Datum: the coil's axis and the top of its 400 V winding.
- Collects 1804 A from the outer end of an aluminium foil winding and takes it to the star bar, also aluminium.
- The foil ends on a flat 164.5 mm from the axis, 700 mm high. A rib of the insulation outside stands 10.5 mm off this flat.
- The star bar's near face is 255 mm from the axis, and reaches from 80 to 160 mm above the winding.
- The way out is a gap 100 mm wide in the winding's end ring.
- A second lead, at 231 V to this one, crosses the same gap from 25 mm above the winding upward, then rises between 215 and 225 mm from the axis.
- Hot mineral oil; no joint can be reached later.
- 360 a year.

The current comes out of the foil along its whole height, so the lead runs down all 700 mm of it and is welded there. Foil and star bar are both aluminium. A lead of aluminium 1350 can be welded to both, and needs neither bolts nor tin in a place nobody can reach.

Its section is 80 x 10 mm, which carries 1804 A at 2.3 A/mm². Ten millimetres is also nearly all the room beside the foil, and 80 leaves 10 mm a side in the ring's gap.

Above the winding the lead steps outward at a height of 10 to 20 mm. It so passes 5 mm under the second lead, and then rises 20 mm beyond it. It meets the star bar over 80 x 70 mm and stops 10 mm below the bar's upper edge, which leaves a step for the weld.

A laser cuts the strip from 10 mm plate, and a brake makes the two bends with an inside radius of 13 mm.

The part in CadQuery (millimetres):

```python
"""Finish lead. It runs down outside the winding's last turn, leaves under the phase lead, and laps the star lead."""

import cadquery as cq

LV_COIL_H = 700
LEAD_W = 80
LEAD_T = 10
STAR_LEAD_Y = 260
FOIL_FLATS, LEAD_LEVELS = (138.5, 164.5), (30, 15)  # where the foil's first and last turn lie on their leads, and how high these leave over the winding

leg, level, lap = FOIL_FLATS[1] + LEAD_T / 2, LEAD_LEVELS[1], STAR_LEAD_Y - LEAD_T
top = 2 * LEAD_W - LEAD_T
half = LEAD_T / 2
inside = 1.3 * LEAD_T  # inside bend radius

piece = (
    cq.Workplane("YZ")
    .polyline([
        (leg - half, -LV_COIL_H),
        (leg - half, level + half),
        (lap - half, level + half),
        (lap - half, top),
        (lap + half, top),
        (lap + half, level - half),
        (leg + half, level - half),
        (leg + half, -LV_COIL_H),
    ])
    .close()
    .extrude(LEAD_W / 2, both=True)
)

# inner and outer corners of the two bends
inner = cq.NearestToPointSelector((0, leg + half, level - half)) + cq.NearestToPointSelector((0, lap - half, level + half))
outer = cq.NearestToPointSelector((0, leg - half, level + half)) + cq.NearestToPointSelector((0, lap + half, level - half))
piece = piece.edges(inner).fillet(inside)
piece = piece.edges(outer).fillet(inside + LEAD_T)

result = piece
```
